The welding torch on our cobot has to come off for cleaning and go back to the same place. Design the piece between torch and handle, 300 a year.

The torch sits in a slit plastic bush, 36 mm outside and 28 mm long, with a 40 mm collar on top. The bush must be squeezed evenly. Torch and bush together weigh about 1 kg, and a 19 mm hose drags on them as the arm moves.

Working from the bush's axis and the underside of its collar: the handle's shoulder is 22 mm behind the axis. Behind it is a dovetail socket, open at the top, 26 mm wide at its mouth, 36 mm at its back, 19 mm long and 14 mm deep. Seen from above, the edges of its mouth are rounded to 4.4 mm and its back corners to 3.5 mm. An M6 thread goes on down from its floor, 31.5 mm behind the axis. The handle is 28 mm high here. Spatter and warmth from the torch are normal. The fitter has a hex key.

Two jobs are kept apart: squeezing the bush, and letting go of the handle. That way the torch's setting in the clamp survives every removal.

For the first, a collar 48 mm across leaves 6 mm of wall round the 36 mm bore, but only 4 mm at the back under the dovetail, where it ends flat at the handle's shoulder. It is slit 2 mm wide at the front, and two M5 screws through a pair of ears, 20 mm wide together, draw it closed. They sit 13 mm apart, one above the other, so the 28 mm length closes evenly.

For the second, a dovetail drops into the handle from above with 0.05 mm of play on each flank. It is 14 mm high and stands on the socket's floor, which sets the height. One M6 screw, its head sunk 6.5 mm, holds it down; undoing it frees the torch.

The piece is milled from 6061 in three set-ups, slit and anodised. The dovetail's corners are rounded, because an end mill has to cut the matching socket.

The model, in build123d:

```python
"""Torch clamp."""

from functools import cache
from build123d import *

CLEAR = {2.5: 2.9, 3: 3.4, 4: 4.5, 5: 5.5, 6: 6.6, 8: 9}
LINER_D = 36
TORCH_GAP = 22
CLAMP_H = 28
DOVETAIL, DOVETAIL_H = (36, 26, 19), 14  # wide, narrow, long
CLAMP_R, EAR_L, EAR_W, SLIT = 24, 40, 20, 2
DOWN = (Align.CENTER, Align.CENTER, Align.MAX)


def frame(origin, z=(0, 0, 1), x=(1, 0, 0)):
    return Location(Plane(origin, x_dir=x, z_dir=z))


def holes(places, d, depth):
    with Locations(*places):
        Cylinder(d / 2, depth, align=DOWN, mode=Mode.SUBTRACT)


def rounded(points, plane=Plane.XY):
    """An outline whose corners (u, v, radius) are rounded."""
    with BuildSketch(plane) as sketch:
        with BuildLine():
            Polyline(*[p[:2] for p in points], close=True)
        make_face()
        for u, v, radius in points:
            if radius:
                fillet(sketch.vertices().sort_by_distance((u, v, 0))[0], radius)
    return sketch.sketch


RELEASE = Pos(0, TORCH_GAP + DOVETAIL[2] / 2, 0)
RELEASE_SEAT = 6.5
PINCH_SCREWS = [frame((EAR_W / 2, 7 - EAR_L, z), (1, 0, 0), (0, 1, 0)) for z in (-7.5, 7.5 - CLAMP_H)]


def dovetail_outline(play):
    """From above, in the torch's frame, with the shoulder that it stands on."""
    wide, narrow, long = DOVETAIL
    half = [(CLAMP_R - 2, TORCH_GAP - 8, 0), (CLAMP_R - 2, TORCH_GAP, 0), (narrow / 2 - play, TORCH_GAP, 4.4 - 4 * play), (wide / 2 - play, TORCH_GAP + long - play, 3.5)]
    return half + [(-x, y, r) for x, y, r in half[::-1]]


def clamp_outline():
    """The collar from above, with its ears."""
    with BuildSketch() as sketch:
        Circle(CLAMP_R)
        Rectangle(2 * CLAMP_R, TORCH_GAP, align=(Align.CENTER, Align.MIN))
        Rectangle(EAR_W, EAR_L, align=(Align.CENTER, Align.MAX))
        with Locations((0, TORCH_GAP)):
            Rectangle(2 * CLAMP_R, CLAMP_R, align=(Align.CENTER, Align.MIN), mode=Mode.SUBTRACT)
        fillet([v for v in sketch.vertices() if abs(abs(v.X) - EAR_W / 2) < 0.01 and v.Y > -CLAMP_R], 4.5)
        fillet(sketch.vertices().group_by(Axis.Y)[0], 2)
    return sketch.sketch


@cache
def make_torch_clamp():
    with BuildPart() as clamp:
        extrude(clamp_outline(), CLAMP_H, dir=(0, 0, -1))
        extrude(rounded(dovetail_outline(0.05)), DOVETAIL_H, dir=(0, 0, -1))
        holes([Location()], LINER_D, CLAMP_H)
        with Locations((0, 0, 0)):
            Box(SLIT, EAR_L, CLAMP_H, align=(Align.CENTER, Align.MAX, Align.MAX), mode=Mode.SUBTRACT)
        holes([RELEASE], 11, RELEASE_SEAT)
        holes([RELEASE], CLEAR[6], DOVETAIL_H)
        holes(PINCH_SCREWS, CLEAR[5], EAR_W / 2)
        holes(PINCH_SCREWS, 5, EAR_W)
    return clamp.part


result = make_torch_clamp()
```
